An angle encoder's stainless scale ring (80 mm bore, 100.25 mm outside, 10 mm high, 215 g, six M3 screws on a 90 mm circle that reach 3 mm in) has to be carried by a rotor at up to 200 rpm and centred to about a micrometre. The datum is the flat lower face of the rotor's aluminium disk; the scale's seat lies 3.5 mm below it, and the outer part of that disk, beyond 60 mm, borders an air film and must not be pressed or bent when a motor warms it by 10 K. A magnet yoke with a 42.93 mm spigot and a 60 mm collar clamps the part from 2.5 mm below the datum by four M2.5 screws on a 49 mm circle, and a fixed stator, 76 mm across, reaches up to 3.8 mm below it; 150 a year, clean dry air.

Heat is the main concern. An aluminium carrier would outgrow the stainless scale by 6e-6 x 40 x 10 = 0.0024 mm at the 40 mm radius of its seat, so this one is stainless 303 and grows as the scale does.

It touches the disk only with a pad 54 mm across and 0.5 mm high. Further out an air gap parts them, and the different growth of the two metals can't press on the disk's rim.

The scale's pilot is 79.9 mm, 0.1 mm under the scale's bore. That play lets the ring be centred with a dial gauge before its screws are tightened. Inside, the pilot is bored to 77.4 mm and runs 0.7 mm clear of the stator. The 3 mm rim gives the M3 screws 3 mm of thread.

The scale's seat and pilot and the bore are turned in one chucking, so they run true to each other; then the pad is faced from the other side, and the part is drilled, tapped and passivated.

CAD program (CadQuery, mm):

```python
"""Scale carrier. Stainless like the encoder ring, so that the two grow alike; it touches the rotor's disk only at its pad, z = 0, well inside the part that borders the air film."""

import cadquery as cq

M2_5_CLEAR = 2.9
M3_D = 3
EDGE = 0.3  # broken edges and lead-ins
LEAD_IN = 0.5  # on spigots
PILOT_D = 43
SCALE_BORE = 80
SCALE_SCREWS = 6
SCALE_SCREW_R = 45
SCALE_PILOT_D, SCALE_PILOT_BORE, SCALE_PILOT_L = SCALE_BORE - 0.1, 77.4, 2  # its play lets the ring be centred with a dial gauge
CARRIER_D, CARRIER_PAD_D, CARRIER_PAD_H, CARRIER_HUB_T, CARRIER_RIM_T = 96, 54, 0.5, 2.5, 3
YOKE_SCREWS = 4
YOKE_SCREW_R = 24.5

bore, pad, rim, pilot, inner = PILOT_D / 2, CARRIER_PAD_D / 2, CARRIER_D / 2, SCALE_PILOT_D / 2, SCALE_PILOT_BORE / 2
seat = -CARRIER_PAD_H - CARRIER_RIM_T
end = seat - SCALE_PILOT_L

carrier = (
    cq.Workplane("XZ")
    .polyline([
        (bore, 0), (pad, 0), (pad, -CARRIER_PAD_H), (rim - EDGE, -CARRIER_PAD_H), (rim, -CARRIER_PAD_H - EDGE), (rim, seat + EDGE), (rim - EDGE, seat),
        (pilot, seat), (pilot, end + LEAD_IN), (pilot - LEAD_IN, end), (inner, end), (inner, -CARRIER_HUB_T), (bore + LEAD_IN, -CARRIER_HUB_T),
        (bore, LEAD_IN - CARRIER_HUB_T)])
    .close()
    .revolve(360, (0, 0, 0), (0, 1, 0))
    .copyWorkplane(cq.Workplane("XY"))
    .polarArray(YOKE_SCREW_R, 0, 360, YOKE_SCREWS)
    .hole(M2_5_CLEAR)
    .polarArray(SCALE_SCREW_R, 0, 360, SCALE_SCREWS)
    .hole(M3_D)
)

result = carrier
```
